We need a spring to shut an outlet's lid, whose hinge stands upright, so its weight does not help. It works in splash water. Yearly need: 60,000.

Measure from the hinge axis. A guide sleeve, 7.5 across and 28 long, sits on the axis. The lid's hood leaves a space 12.5 wide and 29 long round it. One end of the spring pushes on a fixed face 5.8 to one side of the axis, which starts 4 behind it and runs on rearward. This face is a rib 3.5 wide, 13.2 from the middle of the hood's length. The other end pushes on the lid's wall, 5.9 to the same side, with room to 7.6 in front of the axis.

The lid turns 110 degrees. The hood's outer wall, 6.6 to 8.2 to the other side of the axis, reaches 3.2 behind it, and swings round behind the axis as the lid opens. The spring must give at least 200 Nmm with the lid shut, to press its seal, and at most 500 Nmm with it open, so that a finger can hold it.

The torque may rise at most 2.5 times over 110 degrees, so the spring has to be soft and well preloaded. That means many coils.

I use stainless spring wire of 1.6, with 16 coils at a mean diameter of 10 when fitted. Its rate is 193,000 x 1.6⁴ / (64 x 10 x 16) = 124 Nmm a radian. Wound up by 105 degrees when fitted, it gives about 225 Nmm shut and 465 open. The stress is then 32 x 465 / (π x 1.6³) = 1,150 MPa, which hard-drawn wire of this size stands.

The coil is 28.8 long over its wire, at a pitch of 1.7, so the turns do not rub. Inside it measures 8.4. Opening the lid tightens it to about 8.2, still 0.7 over the guide.

Both legs are straight and leave the coil on the same side: 10 long to the fixed face, 7 to the lid.

The program draws the spring as fitted, with the lid shut. It must be wound with the lid's leg 105 degrees further back, which leaves 75 degrees between the legs, 15.7 coils and a mean diameter of 10.2. Wound as drawn, it would give no torque with the lid shut.

The leg on the fixed face crosses the path of the hood's outer wall, and a plain edge on that wall would meet it at about 97 degrees. A leg that ends inside the wall could reach only 5 behind the axis, with 1 of the fixed face to push on. So I keep it at 10, and have asked the lid's designer for a notch in that edge, 3 wide and 3 deep, 13.6 from the middle of the hood's length, toward the rib. With the notch the lid turns its 110 degrees: the leg then lies less than 2 deep in it.

The part in build123d (millimetres):

```python
"""Lid spring as fitted, with the lid shut. The hinge axis is z, the front lies toward +y, and both legs on the +x side."""

from build123d import *

SPRING_WIRE, SPRING_R, SPRING_COILS, SPRING_PITCH = 1.6, 5, 16, 1.7  # 225 Nmm shut, 465 Nmm and 1150 MPa open
SPRING_LEGS = (10, 7)
SPRING_L = SPRING_COILS * SPRING_PITCH

with BuildPart() as spring:
    with BuildLine() as wire:
        coil = Helix(SPRING_PITCH, SPRING_L, SPRING_R, center=(0, 0, -SPRING_L / 2))
        leg = Line(coil @ 0 - (0, SPRING_LEGS[0]), coil @ 0)
        Line(coil @ 1, coil @ 1 + (0, SPRING_LEGS[1]))
    with BuildSketch(Plane(leg @ 0, z_dir=leg % 0)):
        Circle(SPRING_WIRE / 2)
    sweep(path=wire.wire())

result = spring.part
```
